A drone's batteries sit under a removable dome. This shell joins the lower hull to that dome. Datum: hull seam on the upright axis; x right, y rear, z up.
- Seam outline: fourth-power superellipse, 292 × 294 mm, with 72 mm lobes on the diagonals, cut flat at 183 mm. The lower shell's lip stands 4 mm high, 4 mm in from the outside.
- Arm tubes, 28 mm, along the diagonals at z 0.
- Frame plate: top at z 24, M4 posts at (±40, ±98).
- Dome: rim at z 45, 214 × 234 mm, flanks leaning in 24°, wall 2.1 mm, on a foam gasket 3 mm thick.
- Four barrel receptacles for the dome's fasteners, 9 mm across and 8 mm long, square to the flanks at z 52, on both axes.
- A 139 × 182 mm battery tray must pass through.
- Drizzle; no flight load. 50 a year.

The dome must seal, come off by hand and go back on without searching for its place. I let a coaming rise 15 mm above the ledge, 0.4 mm inside the dome's wall and at the same 24° lean. It guides the dome down, and water that passes the gasket still meets a wall.

Bosses on the coaming take the four receptacles in 9.2 mm bores, square to the flank, so each fastener pulls the dome inward and down. Between the bosses and lugs about 183 × 186 mm stay free, so the shell lifts off over the battery tray.

Four lugs, 3 mm thick and each stiffened by a rib, reach inward to the frame posts. The shell thus hangs on metal and needs no screws along the seam.

Lugs, tilted bosses and the curved wall would need a costly mould for 50 a year. The shell is printed in PA12 and painted. Its wall is 2.5 mm on the sides but thins to about 1.6 mm on the flanks of the lobes, beside the arm roots; that still prints, and it carries no flight load.

The part in FreeCAD (millimetres):

```python
"""Top shell."""

import math
import FreeCAD as App
import Part
from FreeCAD import Vector

ARM_BEARINGS = (45, 135, 225, 315)
CLEAR = {3: 3.4, 4: 4.5}  # clearance holes for M3 and M4
ROOT_R, SEAM_Z = 185, 479
BELLY, LEDGE, HULL_END, LOBE_SPREAD, HULL_FULLNESS = 438, 522, ROOT_R - 2, 13, 4
HULL_ROWS = [(BELLY, 112, 112, 14), (445, 124, 124, 19), (454, 134, 134, 25), (466, 143, 143, 62), (SEAM_Z, 146, 147, 72),
             (492, 140, 143, 72), (504, 129, 135, 28), (514, 118, 127, 14), (LEDGE, 110, 120, 0)]
WALL, DOME_Z, DOME_TOP, DOME_HALF, DOME_LEAN, DOME_WALL = 2.5, 524, 597, (107, 117), 24, 2.1
COAMING_TOP = 537
STUD_Z = 531
RECEPTACLE_D = 9
RECEPTACLE_L = 8


def dome_row(z, inset=0):
    """An outline on the straight flank of the dome."""
    step = (z - DOME_Z) * math.tan(math.radians(DOME_LEAN)) + inset / math.cos(math.radians(DOME_LEAN))
    return (z, DOME_HALF[0] - step, DOME_HALF[1] - step, 0)


PLATE_T = 2
FLOOR_Z = 446
POST_H = 55
DECK_Z = FLOOR_Z + POST_H + PLATE_T
POST_U, POST_V = 98, 40  # along and across each bay between two arms
TUBE_D = 28
LUG_T = 3


def even(rows, count):
    """Rows at even steps, on curves that pass through the given ones and never overshoot them."""
    steps = [math.dist(a, b) for a, b in zip(rows, rows[1:])]
    rates = [[(v - u) / h for u, v in zip(a, b)] for a, b, h in zip(rows, rows[1:], steps)]
    slopes = [rates[0], *([2 * p * q / (p + q) if p * q > 0 else 0 for p, q in zip(a, b)] for a, b in zip(rates, rates[1:])), rates[-1]]
    out = []
    for i in range(count):
        s, k = i * sum(steps) / (count - 1), 0
        while k < len(steps) - 1 and s > steps[k]:
            s, k = s - steps[k], k + 1
        t, h = s / steps[k], steps[k]
        out.append(tuple((1 + 2 * t) * (1 - t) ** 2 * a + t * (1 - t) ** 2 * h * p + t * t * (3 - 2 * t) * b + t * t * (t - 1) * h * q
                         for a, b, p, q in zip(rows[k], rows[k + 1], slopes[k], slopes[k + 1])))
    return out


def reach(angle, a, b, n):
    """The radius of a superellipse."""
    return (abs(math.cos(angle) / a) ** n + abs(math.sin(angle) / b) ** n) ** (-1 / n)


def outline(z, a, b, lobe, inset=0):
    """A level outline of hull or dome: a rounded square with a lobe toward each arm."""
    points = []
    for k in range(48):
        t = k * math.tau / 48
        r = reach(t, a - inset, b - inset, HULL_FULLNESS) + lobe * math.exp(-((math.degrees(t) % 90 - 45) / LOBE_SPREAD) ** 2)
        points.append(Vector(r * math.cos(t), r * math.sin(t), z))
    curve = Part.BSplineCurve()
    curve.interpolate(Points=points, PeriodicFlag=True, Parameters=[float(k) for k in range(49)])
    return Part.Wire([curve.toShape()])


def hull_body(wall=0):
    """The hull, cut square at the arm roots; with wall, the room inside it."""
    squeeze = 1 - 2 * wall / (LEDGE - BELLY)
    middle = (LEDGE + BELLY) / 2
    rows = [outline(middle + (z - middle) * squeeze, a, b, lobe, wall) for z, a, b, lobe in even(HULL_ROWS, 21)]
    hull = Part.makeLoft(rows, True, False, False, 8)
    half = HULL_END - wall
    square = Part.makeBox(2 * half, 2 * half, DOME_TOP, Vector(-half, -half, 0))
    return hull.common(square.rotated(Vector(0, 0, 0), Vector(0, 0, 1), ARM_BEARINGS[0]))


def move(x, y, z):
    return App.Placement(Vector(x, y, z), App.Rotation())


def turn(axis, angle):
    return App.Placement(Vector(0, 0, 0), App.Rotation(axis, angle))


ARMS = [turn(Vector(0, 0, 1), bearing) for bearing in ARM_BEARINGS]
BAYS = [turn(Vector(0, 0, 1), bearing - 45) for bearing in ARM_BEARINGS]  # right, rear, left, front
SHELL_POSTS = [bay * move(POST_U, side * POST_V, 0) for bay in BAYS[1::2] for side in (-1, 1)]
STUDS = [bay * move(dome_row(STUD_Z)[1 + k % 2], 0, STUD_Z) * turn(Vector(0, 1, 0), 90 - DOME_LEAN) for k, bay in enumerate(BAYS)]  # z points out
RECEPTACLES = [stud * move(0, 0, -DOME_WALL - 0.1) for stud in STUDS]
ROOT_HOLES = [arm * move(HULL_END, 0, SEAM_Z) * turn(Vector(0, 1, 0), 90) for arm in ARMS]


def make_top_shell():
    """Drawn at its height in the aircraft: the seam, z 0 in the brief, lies at z = 479. Its coaming stands inside the dome; four lugs reach down to the frame plate."""
    def flank(inset, start, end):
        return Part.makeLoft([outline(*dome_row(z, inset)) for z in (start, end)], True, True)

    def placed(shape, places):
        return [shape.transformed(place.toMatrix()) for place in places]

    lug = Part.makeCylinder(5, LUG_T)
    lug = lug.fuse(Part.makeBox(45, 10, LUG_T, Vector(0, -5, 0)))
    lug = lug.fuse(Part.makeBox(39, 3, LEDGE - DECK_Z, Vector(6, -1.5, 0)))
    lug = lug.cut(Part.makeCylinder(CLEAR[4] / 2, LUG_T + 2, Vector(0, 0, -1))).removeSplitter()
    lugs = placed(lug, [move(0, 0, DECK_Z) * post for post in SHELL_POSTS])

    shell = hull_body().fuse(flank(DOME_WALL + 0.4, LEDGE - 1, COAMING_TOP))
    shell = shell.cut(hull_body(WALL))
    shell = shell.cut(flank(DOME_WALL + 0.4 + WALL, LEDGE - 2 * WALL, COAMING_TOP + 1))
    shell = shell.common(Part.makeBox(4 * ROOT_R, 4 * ROOT_R, DOME_TOP - SEAM_Z, Vector(-2 * ROOT_R, -2 * ROOT_R, SEAM_Z)))

    room = hull_body(WALL / 2)
    shell = shell.fuse([lug.common(room) for lug in lugs])

    root_hole = Part.makeCylinder(TUBE_D / 2 + 0.5, 4 * WALL, Vector(0, 0, -2 * WALL))
    shell = shell.cut(placed(root_hole, ROOT_HOLES))

    sleeve = Part.makeCylinder(RECEPTACLE_D / 2 + WALL, RECEPTACLE_L, Vector(0, 0, -RECEPTACLE_L))
    bore = Part.makeCylinder(RECEPTACLE_D / 2 + 0.1, RECEPTACLE_L, Vector(0, 0, -RECEPTACLE_L))
    shell = shell.fuse(placed(sleeve, RECEPTACLES))
    shell = shell.cut(placed(bore, RECEPTACLES))
    return shell.removeSplitter()


result = make_top_shell()
Part.show(result)
```
